- Needed: 3,000 a year of a hand knob that opens and shuts an air valve on top of a vacuum pump, over seven full turns.
- Datum: the spindle's axis and the casting's top face, z = 0 and up.
- Spindle: 7.95 mm round, with two flats 6 mm across from z = 5.2 to its end at z = 13. An M4 thread in the end takes a screw 8 mm long with a head 7 mm across and 4 high.
- Bearing plate under the knob: 34.5 mm across, top at z = 5, with two screw heads flush in it. It stands still and should be hidden.
- A soft cap covers the screw: a disc 32 × 1.5 mm with a peg 9.7 mm across and 2.6 long, pressed in.
- Torque: up to 2 N·m, from fingers that may be oily.
- Warm casting, about 65 °C; oil, indoor air.

The knob has to pass 2 N·m from oily fingers to two small flats. Glass-filled nylon stands the oil and the warmth, and moulding gives grip, socket and cap recess in one shot.

At 45 mm across, 2 N·m needs about 90 N at the rim. Twelve shallow flutes give the fingers hold. In the socket its arm is about 3.5 mm, so half of each flat takes 580 N. That peaks at 2 × 580 / (2.6 × 7.8) = 57 MPa, which this nylon bears.

Hub and skirt hang from a thin web, so the walls stay between about 2 and 4 mm instead of forming a solid lump that would sink.

The skirt reaches down to z = 2, past the bearing plate's top, and hides it with 2.4 mm of air all round. The hub ends 0.2 mm above the plate, so it turns freely. The screw clamps a 2.5 mm floor on to the spindle's end, and the cap lies flush above it.

The part in CadQuery (millimetres):

```python
"""Ballast knob."""

import cadquery as cq

KNOB_D = 45
KNOB_H = 22
KNOB_FLUTES = 12
BEARING_PLATE_T = 5
SPINDLE_D = 8
SPINDLE_FLAT = 3
SPINDLE_H = 13

KNOB_SEAT, KNOB_WEB, KNOB_FILLET = BEARING_PLATE_T + 0.2, 2.5, 1.3
KNOB_FROM, CAP_D, CAP_H, CAP_PEG = 2, 32, 1.5, 9.4
KNOB_TOP = KNOB_FROM + KNOB_H

r, web = KNOB_D / 2, KNOB_TOP - CAP_H
knob = (
    cq.Workplane("XZ")
    .polyline([(r - 2.8, KNOB_FROM), (r, KNOB_FROM), (r - 0.5, KNOB_TOP - 2.5), (r - 1.2, KNOB_TOP - 0.8), (r - 3, KNOB_TOP), (CAP_D / 2 + 0.2, KNOB_TOP),
               (CAP_D / 2 + 0.1, web), (CAP_PEG / 2, web), (CAP_PEG / 2, web - 2.8), (4.3, SPINDLE_H + KNOB_WEB), (2.3, SPINDLE_H + KNOB_WEB), (2.2, SPINDLE_H), (0, SPINDLE_H),
               (0, KNOB_SEAT), (6.7, KNOB_SEAT), (7.1, web - KNOB_WEB), (r - 3.3, web - KNOB_WEB + 0.5)])
    .close()
    .revolve(360, (0, 0, 0), (0, 1, 0))
)
knob = (
    knob.edges("%CIRCLE")
    .edges(cq.selectors.BoxSelector((-1, -1, web - KNOB_WEB - 0.1), (1, 1, web - KNOB_WEB + 0.6)))
    .fillet(KNOB_FILLET)  # where the web meets hub and skirt
)

socket_plane = cq.Workplane("XY", origin=(0, 0, KNOB_SEAT))
socket = (
    socket_plane.circle(SPINDLE_D / 2 + 0.125)
    .extrude(SPINDLE_H - KNOB_SEAT, taper=0.5)
    .intersect(socket_plane.rect(2 * SPINDLE_FLAT + 0.25, 10).extrude(SPINDLE_H - KNOB_SEAT, taper=0.5))
)
knob = knob.cut(socket)

flute = cq.Solid.makeCone(8.1, 8.7, KNOB_TOP)
flutes = (
    cq.Workplane("XY")
    .polarArray(r + 7.5, 180 / KNOB_FLUTES, 360, KNOB_FLUTES)
    .eachpoint(lambda loc: flute.moved(loc), useLocalCoordinates=True)
)
knob = knob.cut(flutes)

result = knob
```
